This is the piece that touches the work: a gripping jaw for round forging bars of 200 to 950 mm at up to 1,200 °C. Two face each other and must keep the bar from slipping or turning.

It swivels on a 150 mm pin in an arm's fork, so that it lies flat along the bar whatever the opening. The fork is 582 mm wide inside, and the jaw needs about 1 mm a side to grow when hot. The arm's back lies 155 mm behind the pin's axis. The grip is up to 970 kN. When the jaws stand left and right of the bar, each also takes half of a 400 kN m load moment, 200 kN m, as a twist across the pin. Greasing isn't practical so near the bar. Twelve a year, plus spares.

A vee centres any bar and gives two lines of contact. I choose 120°, shallow enough for large diameters. Bars above about 620 mm rest on its edges, which is a weak spot. Twelve grooves across the vee at 50 mm pitch, about 14 mm deep, leave eleven 6 mm crests that bite into the hot surface. The outermost grooves run out through the jaw's ends. Ten grooves would leave a blunt land about 37 mm wide at each end. The two lands, 74 mm together, would outweigh the nine crests' 54 mm and keep them from biting deep.

Such a face with a hollow back suits sand casting. The steel is 42CrMo4; how long it lasts in this heat is to be tested. The pocket's floor follows the vee, so the jaw cools more evenly in the mould. It is 35 mm thick at its thinnest, where the pin's bore cuts into it. The pocket's walls have 1° of draft, so that the pattern comes out without breaking the sand. Its two end walls meet floor and cheeks in a 20 mm radius, because in sharp edges there cast steel tears as it shrinks.

The pin runs in the two cheeks, each bored to 170 mm for an 80 mm long graphite-plugged bush, which needs no grease. With the bushes' middles 500 mm apart, the twist puts 400 kN on each. Together with 485 kN of grip that is about 630 kN, or 52 MPa. The hub is ground to 580 mm, which leaves the 1 mm a side.

The part in CadQuery (millimetres):

```python
"""Jaw."""

import math
import cadquery as cq

TONG_BORE = 170
JAW_HALF = 290
JAW_APEX = 145
JAW_DEPTH = 235
JAW_BACK = 125
JAW_VEE = 120
JAW_HUB = 230
JAW_TEETH, TOOTH_PITCH, TOOTH_DEPTH, TOOTH_CREST = 12, 50, 16, 6  # they bite into the hot bar; the outermost grooves run out through the ends
POCKET_DRAFT, POCKET_COVE = 1, 20  # for the foundry


def outline(points):
    """A polygon; a third number rounds that corner."""
    sketch = cq.Sketch().polygon([p[:2] for p in points + points[:1]])
    for u, v, *radius in points:
        if radius:
            sketch.reset().vertices(cq.selectors.NearestToPointSelector((u, v, 0))).fillet(radius[0])
    return sketch.reset()


def jaw_skin():
    """Parted at the pin's height."""
    slope = math.tan(math.radians(JAW_VEE / 2))
    half, lip = JAW_HALF - 6, (JAW_DEPTH - JAW_APEX) * slope
    side = [(16, 25 - JAW_APEX, 8), (22, -JAW_APEX - 22 / slope), (lip, -JAW_DEPTH, 10), (lip + 45, -JAW_DEPTH, 10),
            (half - 5, -160, 20), (half, 0), (half - 55, 25, 20), (half - 62, JAW_BACK, 15)]
    ends = [(8 - JAW_HALF, -JAW_DEPTH - 10), (JAW_HALF - 8, -JAW_DEPTH - 10), (JAW_HALF, 0), (150, JAW_BACK + 10), (5 - JAW_HALF, JAW_BACK + 10), (-JAW_HALF, 0)]
    skin = (
        cq.Workplane("XZ")
        .placeSketch(outline(side + [(-x, *rest) for x, *rest in side[::-1]]))
        .extrude(JAW_HALF + 10, both=True)
        .intersect(cq.Workplane("YZ").placeSketch(outline(ends)).extrude(JAW_HALF, both=True))
        .union(cq.Workplane("YZ").circle(JAW_HUB / 2).extrude(JAW_HALF, both=True))
    )

    mouth = (TOOTH_PITCH - TOOTH_CREST) / 2
    profile = outline([(-mouth, -JAW_APEX - 5), (-mouth, -JAW_APEX), (-6, TOOTH_DEPTH - JAW_APEX, 6), (6, TOOTH_DEPTH - JAW_APEX, 6), (mouth, -JAW_APEX), (mouth, -JAW_APEX - 5)])
    face = profile.faces().val().moved(cq.Plane.named("YZ").location)
    for s in (-1, 1):
        groove = cq.Solid.extrudeLinear(face, cq.Vector(s * slope, 0, -1) * JAW_HALF)
        skin = skin.cut(
            cq.Workplane("XY")
            .rarray(1, TOOTH_PITCH, 1, JAW_TEETH)
            .eachpoint(lambda loc: groove.moved(loc))
        )
    return skin


def jaw_room():
    """The pocket in the back; its floor follows the vee, and its walls open toward the back"""
    low, high = -165, JAW_BACK + 100
    spread = (high - low) * math.tan(math.radians(POCKET_DRAFT))
    cheeks = outline([(0, -65, POCKET_COVE), (180, low, 40), (180 + spread, high), (-180 - spread, high), (-180, low, 40)])
    ends = outline([(-205, low), (205, low), (205 + spread, high), (-205 - spread, high)])
    return (
        cq.Workplane("XZ")
        .placeSketch(cheeks)
        .extrude(250, both=True)
        .intersect(cq.Workplane("YZ").placeSketch(ends).extrude(250, both=True))
        .edges()
        .filter(lambda e: abs(e.Center().y) > 200 and e.Center().z < JAW_BACK)
        .fillet(POCKET_COVE)  # end walls to floor and cheeks
    )


result = (
    jaw_skin()
    .cut(jaw_room())
    .cut(cq.Workplane("YZ").circle(TONG_BORE / 2).extrude(JAW_HALF + 10, both=True))
)
```
